Each track of a robot chassis is tightened by pushing its front idler axle forward. This upright carries the axle's sleeve and joins it to the sliding arm. 200 a year.

Heights and distances are from the idler's axis.
- Sleeve: 28 mm outside diameter, lying across the track, held rigidly.
- Arm: a tube 30 wide and 50 high, coming from behind, from 60 to 10 mm below the axis.
- The adjusting screw pushes forward from behind, 18 mm above the axis, through a pad 40 mm square.
- The idlers' hubs leave 48 mm between them.
- The track's lugs sweep round at a radius of 79 mm.
- The track pulls the axle backward with 1,700 N at rest and up to 4,630 N when reversing at peak torque.
- The ground can load one wheel alone: 1,110 N upward, 49 mm out, and 780 N sideways at a radius of 105 mm.
- Constant mud.

I use a 50 x 30 x 3 tube of S235, the arm's own section, set upright. Its 30 mm width leaves 8 mm or more to the hubs, and the pad bridges both side walls, so the screw doesn't dent the wall between them.

Length follows from the neighbours: 60 mm below the axis, flush with the arm, and 40 above, just past the pad. The farthest corner then lies 65 mm from the axis, 14 inside the lugs' path.

A 28.2 mm hole through both side walls takes the sleeve and leaves 10.9 mm of tube on each side. The worst pull, 18 mm off the screw, bends the post by 4,630 x 18 = 83 N m, under 20 MPa at the hole. Load on one wheel tips it sideways by 1,110 x 49 + 780 x 105 = 136 N m, about 80 MPa there. Both walls are milled in one set-up, so that the sleeve sits square.

The model, in FreeCAD:

```python
"""Carrier post."""

import FreeCAD as App
import Part
from FreeCAD import Vector

BAND_IN = 16
TREAD_OUT = 24
ROAD_D = 140
ROAD_Z = TREAD_OUT + BAND_IN + ROAD_D / 2
IDLER_D = 210
IDLER_R = IDLER_D / 2 + BAND_IN
IDLER_Z = TREAD_OUT + IDLER_R
SLEEVE_HOLE = 28.2
SMALL_TUBE = (30, 50, 3)
CARRIER_TOP = 185
CARRIER_BOTTOM = ROAD_Z - SMALL_TUBE[1] / 2


def rounded_bar(width, height, radius, z, length):
    bar = Part.makeBox(width, height, length, Vector(-width / 2, -height / 2, z))
    upright = [e for e in bar.Edges if e.BoundBox.ZLength > length / 2]
    return bar.makeFillet(radius, upright)


def make_tube(tube, z, length):
    width, height, wall = tube
    outer = rounded_bar(width, height, 2 * wall, z, length)
    inner = rounded_bar(width - 2 * wall, height - 2 * wall, wall, z, length)
    return outer.cut(inner)


post = make_tube(SMALL_TUBE, CARRIER_BOTTOM - IDLER_Z, CARRIER_TOP - CARRIER_BOTTOM)
sleeve_hole = Part.makeCylinder(SLEEVE_HOLE / 2, 2 * SMALL_TUBE[0], Vector(-SMALL_TUBE[0], 0, 0), Vector(1, 0, 0))
post = post.cut(sleeve_hole)

result = post
Part.show(result)
```
